Beside each door's hinges, inside a sheet-steel cabinet, wires need something to be tied to over nearly the full height, and the 1.5 mm side wall could do with stiffening there. One post stands at the front and one at the rear: 240 a year.

Take the wall's inner face as x = 0, the jamb's inner face as y = 0 and the door's mid-height as z = 0. The jamb turns back into the cabinet as a lip, whose near face is at x = 32 and which ends at y = 23.5. The wall has 4.1 holes at y = 19.5, z = ±190 and ±560. Sill and head leave the space from z = -595 to +605. The load is only cables and ties, indoors.

A channel does both jobs: its web lies on the wall and stiffens it, and a leg stands out to take ties. I bend it from 2 mm steel, 34 wide and 1,190 long, which fits between sill and head.

The legs differ because of the jamb's lip. The one beside the jamb is 30 long and stays 2 short of the lip. The other stands past the lip's end, where it is free to reach 38 and to be got at from inside. It has ten 5 mm holes at 110 pitch for cable ties. Four 4.1 holes in the web match the wall and take blind rivets set from outside. All holes are cut in the flat before bending. Zinc plating is enough indoors. The same piece turned end for end serves the rear door, since the rivet holes lie symmetrically about its middle.

The model, in FreeCAD:

```python
"""Hinge post; y = 0 is the middle of its web, 19.5 from the jamb's inner face."""

import FreeCAD as App
import Part
from FreeCAD import Vector

PLATE = 2
RIVET_HOLE = 4.1
POST_W = 34
POST_LEG = 38
POST_SHORT_LEG = 30
POST_L = 1190
POST_RIVETS, POST_HOLES = (-560, -190, 190, 560), [(26, z) for z in range(-495, 496, 110)]


def upright_edges(shape, x):
    """The full-length edges along z that lie at x."""
    return [e for e in shape.Edges
            if abs(e.BoundBox.ZLength - POST_L) < 0.01 and abs(e.CenterOfMass.x - x) < 0.01]


points = [
    (POST_LEG, POST_W / 2),
    (0, POST_W / 2),
    (0, -POST_W / 2),
    (POST_SHORT_LEG, -POST_W / 2),
    (POST_SHORT_LEG, -POST_W / 2 + PLATE),
    (PLATE, -POST_W / 2 + PLATE),
    (PLATE, POST_W / 2 - PLATE),
    (POST_LEG, POST_W / 2 - PLATE),
]
section = Part.makePolygon([Vector(x, y, -POST_L / 2) for x, y in points + points[:1]])
post = Part.Face(section).extrude(Vector(0, 0, POST_L))

# Bends: outer faces, then inner faces
post = post.makeFillet(2 * PLATE, upright_edges(post, 0))
post = post.makeFillet(PLATE, upright_edges(post, PLATE))

holes = [Part.makeCylinder(5 / 2, 12, Vector(x, POST_W / 2 - 6, z), Vector(0, 1, 0))
         for x, z in POST_HOLES]  # for cable ties
rivets = [Part.makeCylinder(RIVET_HOLE / 2, 3 * PLATE, Vector(-PLATE, 0, z), Vector(1, 0, 0))
          for z in POST_RIVETS]
post = post.cut(Part.makeCompound(holes + rivets))

result = post
Part.show(result)
```
